- Closes the open dish of one rover wheel and gives it a plain face for a printed mark.
- Must come off with a screwdriver, since the wheel's screw is behind it, and go back on by hand.
- Datum: rim's outer face, on the axle; z outward.
- Rim: lip 65 across, dish 56 across and 25 deep. The web at its bottom is 8 thick, with six 13 mm through holes on a 38 circle.
- Wheel screw's head in the middle of the dish, up to z -22.
- Behind the web a fixed part, 28 across, begins at z -34.5; outside that diameter there is room to z -55.
- Turns at 200 rpm; knocks from twigs, mud and wet grass.
- 40 a year.

Nothing in the dish offers a grip except the holes in the web, 25 mm down. So three long hooks reach through every second hole and catch behind it.

Their length is useful. Each barb stands 0.8 mm beyond the hole's edge and follows it 35° to either side, so the hook must bend 0.8 / cos 35° = 1.0 mm before the barb's ends pass. Its curved section is 3.3 deep and it is 28 long below the skirt, so that strains it 1.5 x 3.3 x 1.0 / 28² = 0.6%, which suits printed PETG, even with the layers lying across the hooks. The cap prints face down, so the face is smooth and the hooks grow upward.

The barbs slope 30° to the axis going in and 50° coming out, so the cap goes on more easily than it comes off. A 6 mm skirt, 0.2 clear of the dish, centres it. The brim is 63 across and 1.5 thick, inside the rim's lip. A notch under it, 8 wide, takes the screwdriver.

The model, in CadQuery:

```python
"""Hub cap. Its shoulder is at z = 0; the skirt below it centres the cap, and three long hooks hold it."""

from math import radians, tan
import cadquery as cq

LEAD_IN = 0.4
RIM_W = 54
DISH_D = 56
WEB_T = 8
WEB_HOLE_D = 13
WEB_PCD = 38
WEB_OUT = 2  # the dish's floor, outward from the middle plane
WEB_IN = WEB_OUT - WEB_T
CAP_D, CAP_T = 63, 1.5
CAP_SKIRT, CAP_WALL, CAP_PLAY = 6, 1.8, 0.2
LEGS, LEG_T, LEG_ARC = 3, 2.6, 70  # the cap's hooks reach through every second hole of the rim's web
BARB, BARB_LAND, BARB_IN, BARB_OUT = 0.8, 0.75, 30, 50  # the ramps' angles to the axis, on and off
PRY_W, PRY_H = 8, 0.75  # notch for a screwdriver under the brim


def cap_leg():
    """A hook about the axis of a hole in the rim's web, on its +x side. The barb's back meets the far edge of the hole."""
    hole, edge = WEB_HOLE_D / 2, WEB_IN - RIM_W / 2
    back, run_out, run_in = hole - CAP_PLAY, 1 / tan(radians(BARB_OUT)), 1 / tan(radians(BARB_IN))
    crest = edge - BARB * run_out
    tip = crest - BARB_LAND - 2 * BARB * run_in
    return (
        cq.Workplane("XZ")
        .polyline([
            (back - LEG_T, 0), (back - LEG_T, tip), (hole - BARB, tip), (hole + BARB, crest - BARB_LAND), (hole + BARB, crest),
            (back, edge + CAP_PLAY * run_out), (back, -CAP_SKIRT), (back + CAP_WALL, -CAP_SKIRT), (back + CAP_WALL, 0),
        ])
        .close()
        .revolve(LEG_ARC, (0, 0), (0, 1))
        .rotate((0, 0, 0), (0, 0, 1), -LEG_ARC / 2)
    )


skirt, edge = DISH_D / 2 - CAP_PLAY, CAP_D / 2
cap = (
    cq.Workplane("XZ")
    .polyline([
        (0, 0), (skirt - CAP_WALL, 0), (skirt - CAP_WALL, -CAP_SKIRT), (skirt - LEAD_IN, -CAP_SKIRT), (skirt, LEAD_IN - CAP_SKIRT), (skirt, 0),
        (edge, 0), (edge, CAP_T - LEAD_IN), (edge - LEAD_IN, CAP_T), (0, CAP_T),
    ])
    .close()
    .revolve(360, (0, 0), (0, 1))
)
notch = cq.Workplane("XY").center(-edge, 0).rect(2 * (edge - DISH_D / 2), PRY_W).extrude(PRY_H)
cap = cap.cut(notch)

leg = cap_leg().translate((WEB_PCD / 2, 0, 0))
for i in range(LEGS):
    cap = cap.union(leg.rotate((0, 0, 0), (0, 0, 1), i * 360 / LEGS))

result = cap
```
